A satellite receiver stands on a thin mast on top of a drone's plastic canopy. The mast's aluminium foot sits outside on a raised pad; your part backs the canopy wall from inside, so that the screws don't pull through it.

The wall is 2 mm ASA, and gets hot in the sun. Its inner face is flat over a 39.5 mm circle, then curves away. Four M3 x 8 screws come up from inside on a 14 mm radius, 90 degrees apart, and need 4 mm of thread in the foot. Someone will knock the mast: allow 20 N sideways, 170 mm up. A compass sits in the receiver. Quantity: 100 a year.

A 20 N knock at 170 mm makes 3.4 N m, which pulls one screw with about 3.4 / 0.028 = 120 N. Under a bare 5.5 mm screw head that would be 8 MPa on warm ASA, which creeps. A stiff disc spreads it.

Phenolic laminate stays stiff in a hot canopy, does not corrode and is not magnetic. The disc is routed from 2 mm sheet. That thickness follows from the screw: 8 mm less 2 for the wall and 2 for the plate leaves the 4 mm of thread asked for.

Its diameter is 37 mm, so it lies wholly on the flat with about 1 mm to spare all round. The four holes are 3.4 mm and leave 2.8 mm to the rim.

The part in CadQuery (millimetres):

```python
"""Mast plate."""

import cadquery as cq

CLEAR = {3: 3.4, 4: 4.5, 5: 5.5, 6: 6.6}

MAST_SCREW_R = 14
MAST_PLATE_D, MAST_PLATE_T = 37, 2

plate = (
    cq.Workplane("XY")
    .circle(MAST_PLATE_D / 2)
    .extrude(MAST_PLATE_T)
    .faces(">Z")
    .workplane(origin=(0, 0, MAST_PLATE_T))
    .polarArray(MAST_SCREW_R, 0, 360, 4)
    .hole(CLEAR[3])
)

result = plate
```
